Design the lower member of a telescopic robot arm, 1,735 mm long. Heights are from its lower end, depths forward from the rail plane at its rear.

- Two profile rails, 20 wide and 78 apart, from 430 to 1,730, with M5 screws every 60.
- Fully lowered, the nearest guide block is centred at 1,410.
- Wrist plates grip the sides, 100 apart: M8 at heights 29.5 and 94.5, depths 25 and 51. Two 6 mm dowels locate each, at heights 14 and 107, depth 42.
- An air cylinder's bracket is screwed to the rear at 375 with six M6, 76 across, at 0 and ±14 in height.
- A yoke sits on top, on two M10 screws, 84 apart at depth 25.
- The belt that moves it is clamped to the rear at 1,613 with six M4 from inside, 25 across, at 0 and ±56 in height.
- The wrist's M8 stop bolts, 74 apart, stand at height 15, in front and behind.
- A cable carrier's arm is screwed to the middle of the rear with M6 at 1,697 and 1,722.
- The front takes a cover on eight M5, 24 apart, every 260 from 510, and a valve plate on four M5, 60 apart, at 1,530 and 1,718.
- Hoses run down inside. They leave at depth 48 through 25 mm holes, on the left at 335 and on the right at 325 and 375. Their coupling sits on the right, on M4 at 153 and 237, also at depth 48.

The wrist and its load, 28 kg, hang 70 below the lower end and are shaken fore and aft at 11 m/s². Keep it light, as it is lifted every cycle. 120 a year.

Sway at the wrist governs. The load's 28 kg x 11 m/s² is 310 N, acting 1,480 mm below the nearest guide block. A hollow profile 100 x 70 mm with 8 mm walls has 1.76 million mm⁴, so this load alone bends it about 2.8 mm at peak, and there is room inside for hoses.

At 208 m a year, an extrusion die in 6061-T6 pays and avoids welding a tube that would then need straightening. The profile is extruded 72 mm deep. Milling takes 2 mm off for both rail seats in one set-up and leaves a 58 mm tongue between them, and both rails lie against it. Their M5 threads have 8 mm of wall.

A rib inside each side wall, 8 x 18 mm, thickens it to 16 mm at depth 25. It takes the yoke's M10 thread at the top and the rear wrist screws near the bottom. After sawing to length, the remaining holes are drilled, tapped and reamed.

The model, in build123d:

```python
"""Lower stage. Its lower end is z = 0; the rail plane is y = 30, and depths run from there toward -y."""

from collections import namedtuple
from build123d import *

UP = (0, 0, 1)
RIGHT = (1, 0, 0)
LEFT = (-1, 0, 0)
BACK = (0, 1, 0)
FRONT = (0, -1, 0)
SIDES = (-1, 1)


def grid(dx, dy, x=0, y=0):
    """Four places, dx by dy apart, about x, y."""
    return [(x + i * dx / 2, y + j * dy / 2) for i in SIDES for j in SIDES]


def row(first, pitch, count):
    return [first + k * pitch for k in range(count)]


PITCH = {3: 0.5, 4: 0.7, 5: 0.8, 6: 1, 8: 1.25, 10: 1.5, 12: 1.75, 16: 2}
CLEAR = {3: 3.2, 4: 4.5, 5: 5.5, 6: 6.6, 8: 9, 10: 11, 12: 13.5, 16: 17.5, 20: 22}
COUNTERBORE = {4: 8.5, 5: 9.5, 6: 11, 8: 14, 10: 17.5}
Bearing = namedtuple("Bearing", "name bore outside width ring seat")  # seats to N7
B6002 = Bearing("6002", 15, 32, 9, 20.4, 31.98)
PROFILE_STOCK = 2
DOWEL_FREE = 6.02
Guide = namedtuple("Guide", "size width height pitch bolt sink screw length block block_w block_l top across along depth")
G20 = Guide(20, 20, 17.5, 60, 5, 8.5, 16, 1300, "HGH20CA", 44, 77, 30, 32, 36, 6)
RAIL_END = 20
Belt = namedtuple("Belt", "teeth radius width bearing ear fork_h fork_base clamp_w clamp_t bolt bolts_apart")
ARM_BELT = Belt(48, 60, 20, B6002, 10, 28, 20, 32, 8, 4, 25)
CLAMP_BOLTS = (-56, 0, 56)
MILL_R = 6.5  # inside corners of milled outlines
LOWER, LOWER_FRONT, LOWER_Z0, LOWER_Z1 = (100, 70), -40, 755, 2490
UPPER_Z0 = 1220
STAGE_WALL, ARM_GAUGE, YOKE_RIB, YOKE_RIB_Y = 8, 78, (8, 18), 5
LOWER_SEAT = LOWER_FRONT + LOWER[1]
LOWER_BACK = LOWER_SEAT + PROFILE_STOCK
LOWER_RAIL_Z = 1185
FRONT_CLAMP_Z = 2368
REAR_CLAMP_Z = 1468
HOSE_HOLE, HOSE_Y, TOOL_HOSE_Z, WRIST_HOSE_Z = 25, -18, (1080, 1130), 1090
COVER_SCREWS = [(x, z) for x in (-12, 12) for z in row(45, 260, 4)]
HEAD_Z = 2095
VALVE_PLATE_Z = 290
VALVE_PLATE_SCREWS = grid(60, 188, 0, -6)
PIVOT_Y = 40
PIVOT_Z = 685
CHEEK_SCREWS, CHEEK_DOWELS = grid(26, 65, YOKE_RIB_Y - 13 - PIVOT_Y, 132), [(-52, 84), (-52, 177)]
WRIST_STOP_X = (-37, 37)
WRIST_STOP_Z = 770
CLEVIS_Z = 1130
CLEVIS_SCREWS = grid(76, 28) + [(-38, 0), (38, 0)]
TOOL_COUPLING, TOOL_COUPLING_Z = (40, 70, 50), 950
HORN_SCREWS = [(0, LOWER_Z1 - 13), (0, LOWER_Z1 - 38)]
EAR = 7


def outline(corners, plane=Plane.XY):
    """A closed sketch through corners (x, y) or (x, y, radius)."""
    if sum(a[0] * b[1] - a[1] * b[0] for a, b in zip(corners, corners[1:] + corners[:1])) < 0:
        corners = corners[::-1]
    with BuildSketch(plane) as sketch:
        Polygon(*[corner[:2] for corner in corners], align=None)
        for x, y, radius in (corner for corner in corners if len(corner) > 2):
            fillet(sketch.vertices().sort_by_distance((x, y, 0))[0], radius)
    return sketch.sketch


def rectangle(width, height, radius=0, places=((0, 0),), plane=Plane.XY):
    with BuildSketch(plane) as sketch:
        with Locations(*places):
            RectangleRounded(width, height, radius) if radius else Rectangle(width, height)
    return sketch.sketch


def at(origin, z=UP, x=None):
    """A place with its z axis, and its x axis where that matters."""
    return Plane(origin, x_dir=x or (BACK if abs(z[0]) > 0.9 else RIGHT if z[0] == 0 else UP), z_dir=z).location


def level(places, z):
    return [(x, y, z) for x, y in places]


def about(size):
    return -size / 2, size / 2


def holes(d, mouths, depth, face=UP):
    """Holes from a face that looks the given way."""
    with Locations(*[at(mouth, face) for mouth in mouths]):
        Hole(d / 2, depth)


def blind_holes(wall, mouths, face):
    """wall: (radius, z) from the mouth inward; the drill's point follows."""
    radius, end = wall[-1]
    tool = revolve(outline([(0, 0), *wall, (0, end - 0.6 * radius)], Plane.XZ), Axis.Z, mode=Mode.PRIVATE)
    with Locations(*[at(mouth, face) for mouth in mouths]):
        add(tool, mode=Mode.SUBTRACT)


def blind_threads(size, mouths, depth, face=UP):
    """Tapped holes whose drill runs three pitches further."""
    core = round(size - PITCH[size], 1) / 2
    blind_holes([(size / 2, 0), (size / 2, -depth), (core, -depth), (core, -depth - 3 * PITCH[size])], mouths, face)


def mill_seats(seats, y, way):
    """Takes a stage's land off down to y, over each ((x, x), (z, z))."""
    for xs, zs in seats:
        seat = rectangle(abs(xs[1] - xs[0]), zs[1] - zs[0], MILL_R, [(sum(xs) / 2, sum(zs) / 2)], Plane.XZ.offset(-y))
        extrude(seat, PROFILE_STOCK, dir=way, mode=Mode.SUBTRACT)


def rail_holes(guide, start=0):
    gaps = (guide.length - 2 * RAIL_END) // guide.pitch
    return row(start + (guide.length - gaps * guide.pitch) / 2, guide.pitch, gaps + 1)


def clamp_holes(belt, along=CLAMP_BOLTS):
    return [(x, y) for x in along for y in about(belt.bolts_apart)]


def crosswise(places, x=0, y=0):
    """The same pattern turned a quarter, about x, y."""
    return [(x + b, y + a) for a, b in places]


def ears(size, x=0, y=0):
    return [(x, y + side * (size[1] / 2 + EAR)) for side in SIDES]


def both_sides(right):
    return right + [(-x, *rest) for x, *rest in right[::-1]]


def lower_bore():
    """A rib in each side wall takes the yoke's screw."""
    x, (front, back) = LOWER[0] / 2 - STAGE_WALL, (YOKE_RIB_Y + y for y in about(YOKE_RIB[1]))
    return both_sides([(x, LOWER_FRONT + STAGE_WALL), (x, front), (x - YOKE_RIB[0], front), (x - YOKE_RIB[0], back), (x, back), (x, LOWER_SEAT - STAGE_WALL)])


ARM_RAIL_X = [side * ARM_GAUGE / 2 for side in SIDES]
RAIL_TONGUE = about(ARM_GAUGE - G20.width)
FRONT_CLAMP_SCREWS, REAR_CLAMP_SCREWS = (crosswise(clamp_holes(ARM_BELT), 0, z) for z in (FRONT_CLAMP_Z, REAR_CLAMP_Z))
LOWER_L = LOWER_Z1 - LOWER_Z0
RUN_OUT = 2 * MILL_R
LOWER_SECTION = [both_sides([(LOWER[0] / 2, LOWER_FRONT), (LOWER[0] / 2, LOWER_BACK)]), lower_bore()]
LOWER_RAIL_SEATS = [((edge, side * (LOWER[0] / 2 + RUN_OUT)), (LOWER_RAIL_Z - LOWER_Z0 - RUN_OUT, LOWER_L + RUN_OUT)) for edge, side in zip(RAIL_TONGUE, SIDES)]
YOKE_SCREWS = [(side * (LOWER[0] - STAGE_WALL - YOKE_RIB[0]) / 2, YOKE_RIB_Y) for side in SIDES]

half_w, rear_wall = LOWER[0] / 2, STAGE_WALL + PROFILE_STOCK

def wall(y, places):
    return [(x, y, z - LOWER_Z0) for x, z in places]

def flank(side, places):
    return [(side * half_w, y, z - LOWER_Z0) for y, z in places]

stops = [(x, WRIST_STOP_Z) for x in WRIST_STOP_X]
with BuildPart() as piece:
    extrude(outline(LOWER_SECTION[0]), LOWER_L)
    extrude(outline(LOWER_SECTION[1]), LOWER_L, mode=Mode.SUBTRACT)
    mill_seats(LOWER_RAIL_SEATS, LOWER_SEAT, BACK)  # both rails lie against the tongue that is left
    holes(G20.bolt, wall(LOWER_SEAT, [(x, z) for x in ARM_RAIL_X for z in rail_holes(G20, LOWER_RAIL_Z)]), STAGE_WALL, BACK)
    holes(CLEAR[ARM_BELT.bolt], wall(LOWER_BACK, FRONT_CLAMP_SCREWS), rear_wall, BACK)
    holes(COUNTERBORE[ARM_BELT.bolt], wall(LOWER_FRONT, FRONT_CLAMP_SCREWS), STAGE_WALL, FRONT)  # for the driver
    holes(6, wall(LOWER_BACK, HORN_SCREWS + [(x, CLEVIS_Z + z) for x, z in CLEVIS_SCREWS]), rear_wall, BACK)
    holes(5, wall(LOWER_FRONT, [(x, UPPER_Z0 + z) for x, z in COVER_SCREWS] + [(x, HEAD_Z + VALVE_PLATE_Z + z) for x, z in VALVE_PLATE_SCREWS]), STAGE_WALL, FRONT)
    holes(8, wall(LOWER_FRONT, stops), STAGE_WALL, FRONT)
    holes(8, wall(LOWER_BACK, stops), rear_wall, BACK)
    holes(HOSE_HOLE, flank(-1, [(HOSE_Y, WRIST_HOSE_Z)]), STAGE_WALL, LEFT)
    holes(HOSE_HOLE, flank(1, [(HOSE_Y, z) for z in TOOL_HOSE_Z]), STAGE_WALL, RIGHT)
    holes(4, flank(1, ears(TOOL_COUPLING, HOSE_Y, TOOL_COUPLING_Z)), STAGE_WALL, RIGHT)
    for side in SIDES:
        holes(8, flank(side, [(PIVOT_Y + y, PIVOT_Z + z) for y, z in CHEEK_SCREWS]), STAGE_WALL + YOKE_RIB[0], (side, 0, 0))
        holes(DOWEL_FREE, flank(side, [(PIVOT_Y + y, PIVOT_Z + z) for y, z in CHEEK_DOWELS]), STAGE_WALL, (side, 0, 0))
    blind_threads(10, level(YOKE_SCREWS, LOWER_L), 28)

result = piece.part
```
